Inside a transceiver, two optical subassemblies must stay on their seat while fibre plugs push them rearward with 6 N each. Sizes in mm, x rearward from the seat, z from the optical axes.
- Axes 6.25 apart. Each subassembly has a flange 4.0 in diameter from x 0 to 0.8, then a neck of 2.9 up to x 2.3.
- Behind stands a cast wall, its face at x 2.0 near the top, leaning back 1° toward the bottom, with an opening 4.05 wide round each neck.
- Room: 11.6 wide at the bottom and 11.4 at the roof, which is at z 3.3. Its upright corners have a radius of 0.3. A sheet-metal cover closes the bottom at z -3.7 after fitting.
- Goes in from below, with the optics already in place, and takes up their tolerance.
- Up to 70 °C. One per module, 300,000 a year.

Going in from below past two necks calls for a fork: two slots 3.0 mm wide, open at the top, in a plate 11.2 mm wide. It is injection moulded in glass-filled PBT, which is stiff and holds its size when warm.

The back face leans 1° like the cast wall, so the plate, 1.1 mm thick at the top and 1.2 at the bottom, wedges home. Its lower edge is plain and lies on the cover, which keeps it in. The plate's two upright rear corners have a 0.25 mm chamfer over their full height. Left sharp, they would foul the radii in the room's corners by up to 0.05 mm, and the plate couldn't lie flat on the wall.

The front face stands 0.1 mm off the flanges. Only four ribs, 0.3 mm wide, touch them, two to a flange, and they crush by 0.04 mm to take up tolerance. They slope at the top to lead in. Each pair bears on about 1.2 mm², so 6 N gives about 5 MPa.

The prongs' tips are chamfered, except for a square land on the middle one for the gate, away from the seating faces.

CAD program (FreeCAD, mm):

```python
"""Optics retainer. A double fork, wedged in against the cast wall. Its four ribs crush on the optics' flanges and hold them on their seat.

Here the seat is at x 6.1 and the optical axes are at z 3.9."""

from math import radians, tan
import FreeCAD as App
import Part
from FreeCAD import Vector

PORT_Y = 6.25 / 2
AXIS_Z = 3.9
SHEET = 0.2
GAP = 0.1
WALL = 0.6
DRAFT = 1
SKIRT_Z = 6.0
BITE = 0.04
BULKHEAD_END = 6.1
CRADLE_X = 8.1
BARREL_D = 2.9
FLANGE_D = 4.0
FLANGE_T = 0.8
NECK_START = 8.4
RETAINER_X, RETAINER_W, RETAINER_TOP, CRUSH_W = 7.0, 11.2, 5.8, 0.3
GATE_W, GATE_T = 1.2, 0.7  # the retainer's gate, whose vestige stands free under the roof
CORNER_CUT = 0.25  # clears the radii in the room's upright corners
SIDES = (1, -1)
FLANGE_END = BULKHEAD_END + FLANGE_T

back = [(CRADLE_X + (SKIRT_Z - z) * tan(radians(DRAFT)), z) for z in (SHEET, RETAINER_TOP)]
crest, reach = FLANGE_END - BITE, (BARREL_D + GAP + CRUSH_W) / 2


def prism(points, y, width):
    """Extrude an x-z outline to a width centred on y."""
    corners = [Vector(x, y - width / 2, z) for x, z in points]
    outline = Part.makePolygon(corners + corners[:1])
    return Part.Face(outline).extrude(Vector(0, width, 0))


retainer = prism([(RETAINER_X, SHEET), *back, (RETAINER_X, RETAINER_TOP)], 0, RETAINER_W)
uprights = [e for e in retainer.Edges if e.BoundBox.XMin > CRADLE_X and e.BoundBox.ZLength > 1]
retainer = retainer.makeChamfer(CORNER_CUT, uprights)

slots = []
radius = (BARREL_D + GAP) / 2
for y in (side * PORT_Y for side in SIDES):
    left, right = Vector(RETAINER_X, y - radius, AXIS_Z), Vector(RETAINER_X, y + radius, AXIS_Z)
    arc = Part.Arc(left, Vector(RETAINER_X, y, AXIS_Z - radius), right).toShape()
    rise = Vector(0, 0, SKIRT_Z - AXIS_Z)
    sides = Part.makePolygon([right, right + rise, left + rise, left])
    slot = Part.Face(Part.Wire([arc, *sides.Edges]))
    slots.append(slot.extrude(Vector(NECK_START - RETAINER_X, 0, 0)))
retainer = retainer.cut(slots)

# Front and back edges of the prongs' tops
tips = [
    e for e in retainer.Edges
    if e.BoundBox.ZMin > RETAINER_TOP - 0.01 and e.BoundBox.XLength < 0.01
]
retainer = retainer.makeChamfer(2 * GAP, tips)

# A square land for the gate on the middle prong
land = Part.makeBox(
    GATE_T, GATE_W, RETAINER_TOP - AXIS_Z, Vector(RETAINER_X, -GATE_W / 2, AXIS_Z)
)

low, high = AXIS_Z - FLANGE_D / 4, AXIS_Z + FLANGE_D / 4
profile = [(RETAINER_X, low), (RETAINER_X, high + WALL), (crest, high), (crest, low)]
ribs = [
    prism(profile, side * PORT_Y + way * reach, CRUSH_W) for side in SIDES for way in SIDES
]

result = retainer.multiFuse([land, *ribs]).removeSplitter()
Part.show(result)
```
